Design the round plate on which specimens and glass slides lie under a stereo microscope; 5,000 are needed a year. It lies flush in a 95.6 mm recess, 4.5 mm deep, on a ledge that reaches inward to 84 mm across; at the front this ledge drops by 1.5 mm, and its level part begins 35 mm in front of the recess's centre. A finger on the front edge tips the plate about that line until it meets the lower ledge, and it must not jam on the recess wall, whichever face is up; two spring clips, swung aside before it is tipped, press on it with about 1 N each, and it is washed in water, wiped with 70% alcohol and used at 5 to 40 °C.

The plate has to fill its recess and still turn in it. It is 95 mm across at mid-thickness, which leaves 0.6 mm of play, and 4.5 mm thick to lie flush.

Its flat underside ends at a radius of 46.75 mm, so it meets the lower ledge after asin(1.5 / 11.75) = 7.3 degrees. A square rim with 0.5 mm edge radii would by then reach 47.9 mm from the centre, and the wall is at 47.8. I therefore slope the rim 8 degrees from the middle to both faces. It then reaches 35 + 12.5 cos 7.3 + 2.25 sin 7.3 = 47.7 mm.

The same slope lets an injection mould part at the rim's crest. A flat there, 0.3 mm deep, keeps the gate's stub clear of the wall. Both faces are plain, so either can be up and there are no pockets to wash.

In ABS the plate weighs 33 g. A finger 4 mm inside the edge needs 0.33 x 35 / 8.5 = 1.4 N. Repeated wiping with alcohol is still to be tested.

The part in build123d (millimetres):

```python
"""Stage plate."""

from math import radians, tan
from build123d import *

PLATE_D = 95
PLATE_T = 4.5
PLATE_DRAFT = 8  # of the rim, from its middle to both faces, so that it clears the recess as the plate tips
GATE_FLAT = 0.3  # on the plate's rim, so that the gate's stub clears the recess
UPRIGHT = (Align.CENTER, Align.CENTER, Align.MIN)


def turned(*outline):
    """A round piece from its half section (radius, z)."""
    with BuildPart() as piece:
        with BuildSketch(Plane.XZ):
            Polygon(*outline, align=None)
        revolve(axis=Axis.Z)
    return piece.part


def drafted(d, z0, z1, draft, blend=0):
    """A cone of diameter d at z0 that narrows by its draft toward z1, where its edge may be blended."""
    cone = turned((0, z0), (d / 2, z0), (d / 2 - abs(z1 - z0) * tan(radians(draft)), z1), (0, z1))
    return cone.fillet(blend, cone.edges().filter_by_position(Axis.Z, z1 - 0.01, z1 + 0.01)) if blend else cone


with BuildPart() as plate:
    add([drafted(PLATE_D, PLATE_T / 2, face, PLATE_DRAFT, 0.5) for face in (0, PLATE_T)])
    with Locations((PLATE_D / 2, 0)):
        Box(2 * GATE_FLAT, PLATE_D, PLATE_T, align=UPRIGHT, mode=Mode.SUBTRACT)

result = plate.part
```
